The 10 kV switchgear of a kiosk stands on a steel frame that is lowered in complete and bolted to the floor. Its top must also be tied to the partition beside it.

- Partition: painted steel sheet, 1.52 mm thick, in place before the frame arrives.
- Frame: an upright of 3.04 mm sheet, with a 13.5 mm hole 1598 mm above the floor.
- Distance from the partition's face to the upright's face: 97 mm.
- The joint is closed from inside the frame with one M12 bolt, 25 mm long, and must open again if the frame has to come out.
- Load: up to 250 N in any direction at the upright, from a person working the switches.
- −40 to +40 °C, with condensation.
- Quantity: 200 a year.

A round pillar on a square plate bridges the 97 mm gap. The plate is welded to the partition before painting, and the frame is later bolted to the pillar's free end. S235 welds well to the sheet, and the bar is quickly turned, faced and tapped.

The load hardly troubles the pillar, which stands 92 mm above its plate: 250 × 92 / (π × 30³ / 32) = 9 MPa at its root. The thin sheet is the weaker side, so the plate is sized for that. At 30 mm the weld between pillar and plate runs π × 30 = 94 mm round the foot. The same diameter gives the upright a broad face to be clamped against, and leaves 9 mm of wall round the thread.

A sideways load sets the plate's size. The full 250 N at the pillar's free end brings 250 × 97 = 24 250 N·mm into the sheet. Round a bare 30 mm foot that would bend it with 3 × 24 250 / (π × 15 × 1.52²) = 668 MPa, where S235 yields at 235 MPa. The plate is therefore 120 × 120 × 5 mm, and is welded to the sheet all round its edge, which also keeps condensation out from behind it. At that edge, 60 mm from the axis, the sheet sees 3 × 24 250 / (π × 60 × 1.52²) = 167 MPa. The plate itself bends round the pillar's foot with 3 × 250 × 92 / (π × 15 × 5²) = 59 MPa.

The M12 hole is 32 mm deep. The bolt passes 3 mm of upright and enters by 22 mm, so it cannot reach the bottom before it clamps.

The part in FreeCAD (millimetres):

```python
"""Frame pillar."""

import FreeCAD as App
import Part
from FreeCAD import Vector

STOUT = 3.04
HV_WALL = 1325
HV_Y = 1775
FRAME_HALF = 350

d = 30
long = HV_Y - FRAME_HALF - STOUT - HV_WALL
thread = 12
deep = 32
plate, plate_t = 120, 5  # spreads a sideways load over the thin partition

foot = Part.makeBox(plate, plate, plate_t, Vector(-plate / 2, -plate / 2, 0))
pillar = Part.makeCylinder(d / 2, long - plate_t, Vector(0, 0, plate_t)).fuse(foot)  # welded
hole = Part.makeCylinder(thread / 2, deep, Vector(0, 0, long), Vector(0, 0, -1))

result = pillar.cut(hole)
Part.show(result)
```
